We need the fixed core of a drone's outrunner motor. Heights run up from its underside, on the motor's axis.

It stands on a plate with a 22 mm bore. Four M4 screws on a 43 mm circle rise 8.9 mm above that plate. It carries a stator of 52 mm bore from z = 9 to 19, whose coils hang down to z = 7 between radii 30 and 39. Two 6802 bearings (15 × 24 × 5) sit at z = 2.5 and 12.5. Their inner rings are clamped over a 4.97 mm spacer, which must take up the bearings' play.

The rotor turns around it: an 87 mm ring whose lower edge is at z = 7.5, and a 28 mm flange at z = 19. Three 2.4 mm wires drop side by side at radius 34.5, midway between two of the screws, and cooling air must pass.

Thrust is 42 N upward, torque 1.5 N m. Dry, dusty air. 160 a year.

Both bearings and the stator must share one axis, so this is a turned piece, in 6061-T6, with the openings milled afterwards.

The bearings press into 23.99 mm seats from either end, against a land 5.00 mm wide. The spacer is 0.03 mm shorter, so clamping the inner rings takes out the play. Thrust pulls the lower bearing up against the same land. The press is only 0.01 mm, and aluminium outgrows the steel rings by that much once the motor is some 36 °C warmer, so retaining compound goes into both seats as well.

The stator is bonded on a 51.94 mm hub and rests on a shoulder at z = 9. Below it a flange of 86 mm stays at z = 6, clear of coils and rotor. Its underside rises as a cone to leave a rim 2 mm thick.

Eight slots, 11 mm wide at radius 34.5, let air in and the wires out. Four more lighten the hub between the M4 threads, leaving 3 mm around the bearing seats.

The model, in CadQuery:

```python
"""Motor base."""

import math
import cadquery as cq

LEAD_IN = 0.3
SEAT_FIT = 0.01
MOUNT_PCD = 43
BASE_FOOT_D, BASE_CONE, BASE_DISH, BASE_D, BASE_H, SHOULDER_D = 50, 4, 6, 86, 17.5, 55
BASE_VENTS, BASE_VENT_R, BASE_VENT_W, BASE_VENT_ARC = 8, 34.5, 11, 16
HUB_VENT_R, HUB_VENT_W, HUB_VENT_ARC = 19.25, 8.5, 36
BEARING_OD = 24
BEARING_W = 5
LAND_D = 21.5
BEARING_Z = (2.5, 12.5)
STATOR_ID = 52
STATOR_Z = 9
BOND = 0.06


def turned(profile):
    """A round piece from its half section (radius, z)."""
    return cq.Workplane("XZ").polyline(profile).close().revolve(360, (0, 0, 0), (0, 1, 0))


def arc_slot(radius, sweep, width):
    """A slot along an arc about the origin, centred on +x."""
    half = math.radians(sweep / 2)
    c, s = math.cos(half), math.sin(half)
    inner, outer = radius - width / 2, radius + width / 2
    tip_x, tip_y = radius * c - width / 2 * s, radius * s + width / 2 * c
    return (
        cq.Workplane("XY")
        .moveTo(inner * c, -inner * s)
        .threePointArc((inner, 0), (inner * c, inner * s))
        .threePointArc((tip_x, tip_y), (outer * c, outer * s))
        .threePointArc((outer, 0), (outer * c, -outer * s))
        .threePointArc((tip_x, -tip_y), (inner * c, -inner * s))
        .close()
    )


MOUNT_POINTS = [(MOUNT_PCD / 2 * math.cos(a), MOUNT_PCD / 2 * math.sin(a)) for a in map(math.radians, range(45, 360, 90))]

base_vent = arc_slot(BASE_VENT_R, BASE_VENT_ARC, BASE_VENT_W).extrude(BASE_H)
hub_vent = arc_slot(HUB_VENT_R, HUB_VENT_ARC, HUB_VENT_W).extrude(BASE_H)

seat, land, hub = (BEARING_OD - SEAT_FIT) / 2, LAND_D / 2, (STATOR_ID - BOND) / 2
base = turned([
    (seat + LEAD_IN, 0), (BASE_FOOT_D / 2, 0), (BASE_D / 2, BASE_CONE), (BASE_D / 2, BASE_DISH), (SHOULDER_D / 2, BASE_DISH),
    (SHOULDER_D / 2, STATOR_Z), (hub, STATOR_Z), (hub, BASE_H - 0.5), (hub - 0.5, BASE_H), (seat + LEAD_IN, BASE_H), (seat, BASE_H - LEAD_IN),
    (seat, BEARING_Z[1]), (land, BEARING_Z[1]), (land, BEARING_Z[0] + BEARING_W), (seat, BEARING_Z[0] + BEARING_W), (seat, LEAD_IN),
])
for i in range(BASE_VENTS):
    base = base.cut(base_vent.rotate((0, 0, 0), (0, 0, 1), i * 360 / BASE_VENTS))
for i in range(len(MOUNT_POINTS)):
    base = base.cut(hub_vent.rotate((0, 0, 0), (0, 0, 1), i * 360 / len(MOUNT_POINTS)))
base = base.cut(cq.Workplane("XY").pushPoints(MOUNT_POINTS).circle(4 / 2).extrude(BASE_H))

result = base
```
